- Holds the pulley that turns thin copper wire downward on its way to a winding head. The setter swings it to change how far the wire wraps, then locks it.
- Datum: the pivot on the front face of an upright mast. The mast is 12 mm wide and 10 mm thick, with a 4.5 mm hole; an M4 × 20 screw comes through from behind.
- Pulley axis: 70 mm to the left of the pivot, seen from the front, and 29 mm below it.
- Pulley: bought, 20 mm outside, on a stud with 6 mm of M4 thread. Its groove runs 8 mm in front of the stud's shoulder.
- The groove must lie 18 mm in front of the mast's face, in line with the next pulley.
- Load: wire pull up to 1.8 N on each side of the pulley.
- Indoors, near moving air tubes; 60 pieces a year.

The groove's plane sets the thickness: 18 mm from the mast less the stud's 8 mm leaves 10 mm. The same 10 mm gives the locking screw its full thread, because 10 of its 20 mm lie in the mast.

I mill the arm from 6061 plate in two set-ups. The strip is 10 mm wide and ends 5 mm beyond the centre of each hole. It has a knee of 31° about halfway, with radii of 10 and 20 mm.

One M4 thread at the pivot both holds and locks it. Two wire runs pull with at most 3.6 N, 76 mm from the pivot, which is 0.27 N m. A screw tightened to 2 kN holds about 2,000 × 0.15 × 3 mm = 0.9 N m by friction, three times as much. So the arm needs no second screw or slot, and the setter loosens one screw to swing it. The pulley's stud screws into a second M4 thread, through the other end. Both are drilled 3.3 mm and tapped; the program draws them as plain 4 mm holes.

The part in FreeCAD (millimetres):

```python
"""Guide arm. The pivot on the mast's face is at x = -77, y = -10, z = 316; the front looks toward +y, so that left is +x."""

import FreeCAD as App
import Part
from FreeCAD import Vector

Y = Vector(0, 1, 0)


def mid(span):
    return (span[0] + span[1]) / 2


WIRE_STAND_T = 10
MAST_X = (-83, -71)
GUIDE_ARM, GUIDE_ARM_W = [(mid(MAST_X), 316), (-44, 291), (-7, 287)], 10  # pivot, knee and pulley; swung to set the wire's wrap, and clamped by its screw
GUIDE_ARM_SCREW_D = 4
KNEE_R = 10  # inside radius


def holes(d, depth, way, starts):
    return [Part.makeCylinder(d / 2, depth, start, way) for start in starts]


def make_guide_arm():
    pivot, knee, tip = (Vector(x, 0, z) for x, z in GUIDE_ARM)
    first, second = (knee - pivot).normalize(), (tip - knee).normalize()
    half = GUIDE_ARM_W / 2

    # Normals toward the inside of the bend, and the centre of its arcs
    n1, n2 = first.cross(Y), second.cross(Y)
    across = n1 + n2
    center = knee + across * ((KNEE_R + half) / (1 + n1.dot(n2)))
    across.normalize()
    inner, outer = KNEE_R, KNEE_R + GUIDE_ARM_W

    start, end = pivot - first * half, tip + second * half
    a, b = start - n1 * half, center - n1 * outer
    c, d = center - n2 * outer, end - n2 * half
    e, f = end + n2 * half, center - n2 * inner
    g, h = center - n1 * inner, start + n1 * half
    profile = Part.Wire([
        Part.LineSegment(a, b).toShape(),
        Part.Arc(b, center - across * outer, c).toShape(),
        Part.LineSegment(c, d).toShape(),
        Part.LineSegment(d, e).toShape(),
        Part.LineSegment(e, f).toShape(),
        Part.Arc(f, center - across * inner, g).toShape(),
        Part.LineSegment(g, h).toShape(),
        Part.LineSegment(h, a).toShape(),
    ])
    arm = Part.Face(profile).extrude(Y * -WIRE_STAND_T)

    arm = arm.cut(holes(GUIDE_ARM_SCREW_D, WIRE_STAND_T, Y * -1, [pivot]))
    return arm.cut(holes(4, WIRE_STAND_T, Y * -1, [tip]))  # M4 thread for the pulley's stud, drawn at its full diameter


result = make_guide_arm()
Part.show(result)
```
